- The stiff core of a walking robot's foot. One design serves left and right.
- Datum: the plate's top face, straight below the ankle's axis; y runs to the heel.
- The ankle's bracket stands on it from y = -46 to 12, 42 mm wide, with holes for M5 at x = ±14, y = -26 and 4; its screws come from above.
- A heel strut stands at y = 42.5, with M5 threads at x = ±7.
- A plastic shoe surrounds it, 235 x 77 mm inside, from y = -161 to 73. It has bosses for 2.9 mm tapping screws at x = ±24, y = -120 and x = ±14, y = 57.
- A rubber sole is bonded underneath and needs a flat face.
- Load: 530 N upward at the toe's end.
- 100 a year.

The toe sticks out far beyond the bracket, so bending decides. I mill the plate from 7075, 8 mm thick, with round ends of 35 and 33 mm radius that fit the shoe.

A window of 36 x 56 mm ahead of the bracket's screws saves weight and leaves a rail about 16 mm wide on each side. With 530 N at the toe's end, 104 mm ahead of the window's full width, the rails see about 160 MPa. 7075 yields near 500 MPa; 6061 would leave a margin of only 1.7.

The bracket's M5 screws hold by 7 mm of thread in the plate. The strut's and the shoe's screws come from below. Their heads sink into counterbores 5 and 3 mm deep, so the sole lies on a flat face.

CAD program (CadQuery, mm):

```python
"""Foot plate. z = 0 is the underside of the rubber sole; the plate's top face, the brief's datum, lies at z = 12."""

import math
import cadquery as cq

CLEARANCE = {1.6: 1.8, 2: 2.2, 2.5: 2.8, 2.9: 3.4, 3: 3.4, 4: 4.5, 5: 5.5, 6: 6.6, 8: 9}
COUNTERBORE = {1.6: 3.5, 2: 4.4, 2.5: 5.2, 2.9: 6.2, 3: 6.2, 4: 7.6, 5: 9.5, 6: 11, 8: 14}

SOLE, FOOT_TOP, TOE, HEEL = 4, 12, -122, 36
FOOT_SCREWS = [(x, y) for x in (-14, 14) for y in (-26, 4)]
HEEL_STRUT = (37.5, 47.5)
HEEL_STRUT_SCREWS = [(x, sum(HEEL_STRUT) / 2) for x in (-7, 7)]
HEEL_STRUT_GRIP = 3
SHOE_SCREWS = [(k * x, y) for k in (-1, 1) for x, y in ((24, -120), (14, 57))]
SHOE_GRIP = 5

# The straight sides run tangent to the toe and heel arcs
toe_r, heel_r = 35, 33
sine = (toe_r - heel_r) / (HEEL - TOE)
cosine = math.sqrt(1 - sine**2)

plate = (
    cq.Workplane("XY", origin=(0, 0, SOLE))
    .moveTo(toe_r * cosine, TOE + toe_r * sine)
    .lineTo(heel_r * cosine, HEEL + heel_r * sine)
    .threePointArc((0, HEEL + heel_r), (-heel_r * cosine, HEEL + heel_r * sine))
    .lineTo(-toe_r * cosine, TOE + toe_r * sine)
    .threePointArc((0, TOE - toe_r), (toe_r * cosine, TOE + toe_r * sine))
    .close()
    .extrude(FOOT_TOP - SOLE)
)

window = (
    cq.Workplane("XY", origin=(0, -72, SOLE))
    .rect(36, 56)
    .extrude(FOOT_TOP - SOLE)
    .edges("|Z")
    .fillet(9)
)
plate = plate.cut(window)

# Tapped holes, through the plate
plate = (
    plate.copyWorkplane(cq.Workplane("XY", origin=(0, 0, FOOT_TOP)))
    .pushPoints(FOOT_SCREWS)
    .hole(5)
)

# Clearance holes, with the heads sunk into the underside
underside = cq.Workplane(cq.Plane(origin=(0, 0, SOLE), xDir=(-1, 0, 0), normal=(0, 0, -1)))
plate = (
    plate.copyWorkplane(underside)
    .pushPoints(HEEL_STRUT_SCREWS)
    .cboreHole(CLEARANCE[5], COUNTERBORE[5], FOOT_TOP - SOLE - HEEL_STRUT_GRIP)
)
plate = (
    plate.copyWorkplane(underside)
    .pushPoints(SHOE_SCREWS)
    .cboreHole(CLEARANCE[2.9], COUNTERBORE[2.9], FOOT_TOP - SOLE - SHOE_GRIP)
)

result = plate
```
